A circuit breaker is lifted into its cell, and its control circuits connect through a 16-way coupler as it rises. This part is one male contact of that coupler.

- Sits in an insulating block 35 mm thick, in a 6.0 mm through hole. Nearest neighbours are 18 mm away, centre to centre.
- The cell's socket takes a round-nosed contact 8 mm across that stands 20 mm above the block.
- A 14 AWG stranded wire joins it from below the block.
- Carries 5 A steadily and 7 A for 50 ms, at 125 V DC.
- Each lift pushes it down into the block; each lowering pulls it up.
- Must make good contact after months at rest, indoors.
- 2,400 a year.

The contact has to take a push, a pull and a soldered wire, so I make it one turned piece of free-machining brass, silver plated so that it still connects after standing idle.

The nose is 8 mm across with a 3 mm radius, which finds the socket by itself. Behind it the pin narrows to 6.4 mm, still 32 mm² for 7 A.

An 11 mm collar rests on the block and takes the push of every lift. It leaves 7 mm of surface to the next collar. Against the pull, the shank is 6.04 mm in the 6.0 mm hole and knurled.

The shank runs 3 mm out below the block and ends in a solder cup, 2.5 mm wide and 7 mm deep, which takes the stranded 14 AWG wire. The cup's wall is 1.25 mm at its mouth, where the iron touches it.

The model, in build123d:

```python
"""Plug pin. Ball-nosed, with a solder cup under the block; the shank is knurled where it is pressed in."""

import math
from build123d import *

def size(span):
    return abs(span[1] - span[0])


TIGHT = 0.04
PLUG_Z = (1070, 1105)


def outline(corners):
    """A polygon; a third number on a corner is its radius."""
    points = [c[:2] for c in corners]
    if sum(a[0] * b[1] - a[1] * b[0] for a, b in zip(points, points[1:] + points[:1])) < 0:
        points.reverse()
    with BuildSketch() as shape:
        Polygon(*points, align=None)
        for radius in sorted({c[2] for c in corners if len(c) > 2 and c[2]}):
            spots = [c[:2] for c in corners if len(c) > 2 and c[2] == radius]
            fillet([v for v in shape.vertices() if any(math.dist((v.X, v.Y), s) < 1e-4 for s in spots)], radius)
    return shape.sketch


def turned(profile, mode=Mode.ADD):
    """Revolves a half section (radius, z) about z."""
    revolve(Plane.XZ * outline(profile), Axis.Z, mode=mode)


shank, tail = (6 + TIGHT) / 2, -size(PLUG_Z) - 3
with BuildPart() as piece:
    turned([(0, 20), (4, 20, 3), (4, 14), (3.2, 12), (3.6, 5), (5.5, 1.5), (5.5, 0), (shank, 0), (shank, tail + 1), (2.5, tail), (1.25, tail), (1.25, tail + 7), (0, tail + 7)])

result = piece.part
```
